A slip ring's fixed head rides on a turning shaft by its own small bearings. Something has to stop the head from turning with the shaft, without pushing on those bearings. That is this part; 36 a year.

From the shaft's axis, on the head's flat end face:

- The head is 90 across and has two M4 threads at ±32 on one diameter.
- Two hexagon posts, 10 across flats, stand at ±86 on the diameter square to it. They end 5 mm beyond the head's face.
- The shaft may run out a few tenths, and at one place it slides 1 mm each way along its axis.
- Drag is 2 N m at most, in both directions.

Cables leave the head sideways, so keep the part slim. It must lift off with one hand tool when the slip ring is changed.

Only the head gets screws. At the posts the arm has plain eyes, so it blocks rotation but gives way to run-out and sliding.

A 10 mm hexagon is 11.5 across its corners. Eyes of 14 leave 1.2 mm all round, more than the run-out asks. With a sheet of 1.52 mm the posts still stand 3.5 mm past the arm, so a 1 mm slide can't unhook it.

The shape is a flat cross, laser cut: one bar 192 long for the posts, one 84 long for the M4 screws, both 20 wide with 10 mm fillets between them. That leaves 3 mm beside each eye and keeps clear of the cables.

If one post takes all the drag, it pushes with 2 / 0.086 = 23 N. In the plane of the sheet that bends the bar with about 20 MPa at its middle. The head's bearings take the same 23 N sideways. There the arm as drawn misses the brief, which wants no push on them: the loose eyes spare them only what run-out and sliding would force on them. Even thin ball bearings for the head's 30 mm core are rated for hundreds of newtons, so the remedy is in the slip ring: it must be ordered for a steady side load of 23 N at the head's face. Stainless 304 needs no coating that the posts could rub off.

CAD program (CadQuery, mm):

```python
"""Torque arm. Screwed to the slip ring's body only: it stops that from turning, and its loose eyes let it follow the shaft's run-out and float. The posts' reaction to the drag still loads the ring's bearings."""

import cadquery as cq

POST_R = 86
RING_SCREWS = 32
ARM_T = 1.52
ARM_W = 20
ARM_EYE_D = 14
CLEAR = {3: 3.4, 4: 4.5, 5: 5.5, 6: 6.6, 8: 9, 10: 11, 12: 13.5, 16: 17.5}

POSTS = [(POST_R, 0), (-POST_R, 0)]
RING_SCREW_SPOTS = [(0, RING_SCREWS), (0, -RING_SCREWS)]

arm = (
    cq.Workplane("XY")
    .slot2D(2 * POST_R + ARM_W, ARM_W)
    .extrude(ARM_T)
    .union(cq.Workplane("XY").slot2D(2 * RING_SCREWS + ARM_W, ARM_W, 90).extrude(ARM_T))
)
arm = (
    arm.edges("|Z")
    .edges(cq.selectors.BoxSelector((-ARM_W, -ARM_W, -1), (ARM_W, ARM_W, ARM_T + 1)))
    .fillet(ARM_W / 2)
)
arm = (
    arm.faces(">Z")
    .workplane(origin=(0, 0, ARM_T))
    .pushPoints(POSTS)
    .hole(ARM_EYE_D)
    .faces(">Z")
    .workplane(origin=(0, 0, ARM_T))
    .pushPoints(RING_SCREW_SPOTS)
    .hole(CLEAR[4])
)

result = arm
```
